On a robot arm, the elbow joint's output has to carry a forearm that leaves at a right angle. Take the centre of the joint's mouth as datum. The output hub enters there as a spigot 85.96 mm across that reaches 12.5 mm in, with eight M3 radial threads 4.5 mm in. The forearm's fitting has a spigot 69.96 mm across and 15.5 mm long, with eight M4 radial threads 5.5 mm in; its mouth lies 62 mm to the side and 49 mm back along the joint's axis. Outside, the joint is 96 mm across, and the forearm's fitting 80 mm where it meets the second mouth. A rubber lip 89 mm across rubs on the first mouth. A thin wire bundle runs through, and both rows of screws must be hidden under rubber bands. Somebody leaning on the stretched arm can load the joint with about 115 N m. It works under a roof among people, with dust and splashes, and we make 300 a year.

A hollow quarter turn with a machined bore at each end can't be milled from solid sensibly, and its inside widens behind both bores, so I cast it in A356 round one sand core. Milling then touches only the two ports, and paint covers the rest.

The body narrows from 94 to 80 mm as it turns, to follow its two neighbours. Strength doesn't set the 4 mm wall: 115 N m on the 80 mm end gives about 7 MPa, and under 10 even at the row of screw holes. That thickness is there so the metal runs well in sand.

At each port the core leaves a thicker ring, from which the bore is cut with a 3 mm ledge behind it. Countersunk radial screws hold the spigots; the eight M3 share those 115 N m as 334 N each. A rebate 1 mm deep over each row takes the band.

The model, in CadQuery:

```python
"""Elbow bend."""

import math
import cadquery as cq

FOREARM_OFFSET = 49  # the joint's mouth to the forearm's centre line
SUNK_HEAD = 2.24  # ISO 10642: head over thread
SUNK_BELOW = 0.2
BAND_WALL = 1
PORT_ANGLES = [22.5 + 45 * k for k in range(8)]  # radial screws under each band
PORT_LEDGE = 3  # cast wall inside a port's bore


class Port:
    """A socket that takes a hub or a tube fitting: outside, bore, its depth, the radial screws and the band over them."""

    def __init__(self, d, bore, depth, screw, band):
        self.d, self.bore, self.depth = d, bore, depth
        self.screw, self.band = screw, band
        self.neck = d - 2 * BAND_WALL


BEND_HUB, BEND_ARM = Port(94, 86, 13, 3, 9), Port(80, 70, 16, 4, 11)
BEND_PIVOT, BEND_PORT_X, BEND_WALL = 50, 62, 4


def revolved(corners):
    """A round piece from corners (diameter, z)."""
    points = [(d / 2, z) for d, z in corners]
    return cq.Workplane("XZ").polyline(points).close().revolve(360, (0, 0, 0), (0, 1, 0))


def radial_seats(p):
    """The heads of a port's screws, in the frame of its mouth."""
    return [
        cq.Location((0, 0, 0), (0, 0, 1), a)
        * cq.Location((p.neck / 2 - SUNK_BELOW, 0, -p.band / 2), (0, 1, 0), 90)
        for a in PORT_ANGLES
    ]


def countersink(screw, depth):
    head, hole = SUNK_HEAD * screw, screw + 0.2
    return revolved([(0, 1), (head + 0.45, 1), (head + 0.45, 0.225), (hole, (hole - head) / 2), (hole, -depth), (0, -depth)])


def port_cuts(p):
    """What is machined out of a port: bore with its lead-in, the band's rebate, and the countersunk holes."""
    cuts = revolved([(0, 1), (p.bore + 3, 1), (p.bore, -0.5), (p.bore, -p.depth), (0, -p.depth)])
    rebate = (
        cq.Workplane("XY", origin=(0, 0, -p.band))
        .circle((p.d + 0.6) / 2)
        .circle(p.neck / 2)
        .extrude(p.band + 1)
    )
    cuts = cuts.union(rebate)
    screw_hole = countersink(p.screw, (p.neck - p.bore) / 2 + 1).val()
    for seat in radial_seats(p):
        cuts = cuts.union(cq.Workplane(obj=screw_hole.moved(seat)))
    return cuts


BEND_MOUTH = cq.Location((BEND_PORT_X, 0, -FOREARM_OFFSET), (0, 1, 0), 90)
BEND_PORTS = ((cq.Location(), BEND_HUB), (BEND_MOUTH, BEND_ARM))


def bend_body(wall=0, beyond=0):
    """The quarter turn from the elbow joint's output to the forearm, which narrows as it turns."""
    steps, sections = 6, []
    first, last = BEND_PIVOT, FOREARM_OFFSET - BEND_HUB.band
    for k in range(steps + 1):
        part = (1 - math.cos(math.pi * k / steps)) / 2
        place = cq.Location((BEND_PIVOT, 0, -BEND_HUB.band), (0, 1, 0), -90 * k / steps) * cq.Location(
            (-first - (last - first) * part, 0, 0)
        )
        radius = (BEND_HUB.d + (BEND_ARM.d - BEND_HUB.d) * part) / 2 - wall
        sections.append(cq.Wire.makeCircle(radius, cq.Vector(0, 0, 0), cq.Vector(0, 0, 1)).moved(place))
    hub_end = cq.Solid.extrudeLinear(sections[0], [], cq.Vector(0, 0, BEND_HUB.band + beyond))
    arm_end = cq.Solid.extrudeLinear(sections[-1], [], cq.Vector(BEND_PORT_X - BEND_PIVOT + beyond, 0, 0))
    return (
        cq.Workplane(obj=cq.Solid.makeLoft(sections))
        .union(cq.Workplane(obj=hub_end))
        .union(cq.Workplane(obj=arm_end))
    )


def bend_room(beyond=1):
    """The cored inside, with a thick ring at each port"""
    room = bend_body(BEND_WALL, -1)
    for mouth, p in BEND_PORTS:
        throat = p.bore - 2 * PORT_LEDGE
        ring = revolved([(throat, 0), (p.d - 4, 0), (p.d - 4, -p.depth - 6), (throat, -p.depth - 2)])
        room = room.cut(cq.Workplane(obj=ring.val().moved(mouth)))
    for mouth, p in BEND_PORTS:
        opening = cq.Workplane("XY", origin=(0, 0, -2)).circle(p.bore / 2 - PORT_LEDGE).extrude(beyond + 2)
        room = room.union(cq.Workplane(obj=opening.val().moved(mouth)))
    return room


casting = bend_body().cut(bend_room())
for mouth, p in BEND_PORTS:
    casting = casting.cut(cq.Workplane(obj=port_cuts(p).val().moved(mouth)))

result = casting
```
